The hoist's brake sets by spring and is released by the motor's own field. This part is the moving member: it turns with the shaft, carries the friction lining and slides 0.5 mm to release. 5,000 a year; it works dry, in a closed motor.

Distances run forward from the fixed brake face:
- Lining: a ring 90 x 72 x 3 mm, running on that face inside a 93 mm bore.
- Shaft: 14.95 mm, with a key 5 mm wide from 3 to 15 mm, standing 2 mm proud.
- Magnet: six poles between 34 and 53.4 mm in diameter, their faces at 27 mm. The pull is estimated at 280 N, still to be tested.
- Winding heads: from 10 mm on, with 55.6 mm free inside them.
- Spring: 24 mm outside, 130 N at 21.5 mm long. Its far end sits at 38 mm, inside the magnet.

Lining friction is 0.4. The brake must hold 2 N m.

The lining needs a large radius, but the magnet sits inside the winding heads. The armature is therefore a spool: a 90 mm disc behind the heads, a 32 mm waist, and a 52 mm pole piece that passes inside them with 1.8 mm to spare. The disc is 4 mm thick and stays 2.5 mm off the heads when released.

At the lining's mean radius of 40.5 mm the brake holds 130 x 0.4 x 0.0405 = 2.1 N m.

The field has to close through this part, so it is soft mild steel, with 9 mm of it behind the pole face. Drop forging spreads the disc; the part, waist included, is then turned all over and zinc-plated. The length of 23.5 mm leaves the 0.5 mm gap.

A pocket 25 mm wide and 10 mm deep gives the spring its set length and keeps it centred. The bore has 0.05 mm of play on the shaft and the keyway 0.06 mm on the key, so the armature slides. The key's straight 7 mm carries 2,100 / 7.5 = 280 N, or 280 / (7 x 1.7) = 24 N/mm².

CAD program (CadQuery, mm):

```python
"""Brake armature.

z runs forward from the disc's lining side, which lies 3 mm in front of the brake face when the brake is set.
The _X constants are places along the shaft, on a scale that has the brake face at -150.
"""

import cadquery as cq

BRAKE_KEY = (5, 12, 3, 2.3)
STATOR_X = -51
ROTOR_L = 52
END_RING = 5.5
STACK_PLAY = 0.5
PULL_L = 14
BRAKE_GAP = 0.5
PULL_SHOULDER = STATOR_X - ROTOR_L - STACK_PLAY
PULL_X = PULL_SHOULDER - END_RING
ARMATURE_X = PULL_X - PULL_L - BRAKE_GAP
BRAKE_D = 90
LINING_T = 3
BRAKE_FACE_X = -150
ARMATURE_BORE, ARMATURE_HUB, ARMATURE_DISC, ARMATURE_POLE = 15, 32, 4, (52, 9)
BRAKE_KEYWAY = BRAKE_KEY[0] + 0.06, ARMATURE_BORE / 2 + BRAKE_KEY[3]
ARMATURE_L = ARMATURE_X - BRAKE_FACE_X - LINING_T
SPRING_POCKET = 10
BRAKE_SPRING_D = 24
EDGE = 0.4


def chamfered_disc(d, z0, z1):
    """A disc from z0 to z1 with both rims chamfered."""
    return (
        cq.Workplane("XY", origin=(0, 0, z0))
        .circle(d / 2)
        .extrude(z1 - z0)
        .edges("%CIRCLE")
        .chamfer(EDGE)
    )


pole, thick = ARMATURE_POLE
hub = (
    cq.Workplane("XY", origin=(0, 0, ARMATURE_DISC))
    .circle(ARMATURE_HUB / 2)
    .extrude(ARMATURE_L - thick - ARMATURE_DISC)
)
armature = (
    chamfered_disc(BRAKE_D, 0, ARMATURE_DISC)
    .union(hub)
    .union(chamfered_disc(pole, ARMATURE_L - thick, ARMATURE_L))
)

# Bore with the spring pocket at the pole end
armature = (
    armature.faces(">Z")
    .workplane(origin=(0, 0, 0))
    .cboreHole(ARMATURE_BORE, BRAKE_SPRING_D + 1, SPRING_POCKET)
)
armature = armature.edges("%CIRCLE").edges(cq.selectors.RadiusNthSelector(0)).chamfer(EDGE)
armature = armature.faces(">Z").edges(cq.selectors.RadiusNthSelector(0)).chamfer(EDGE)

# Keyway
width, reach = BRAKE_KEYWAY
keyway = cq.Workplane("XY").box(reach, width, ARMATURE_L, centered=(False, True, False))

result = armature.cut(keyway)
```
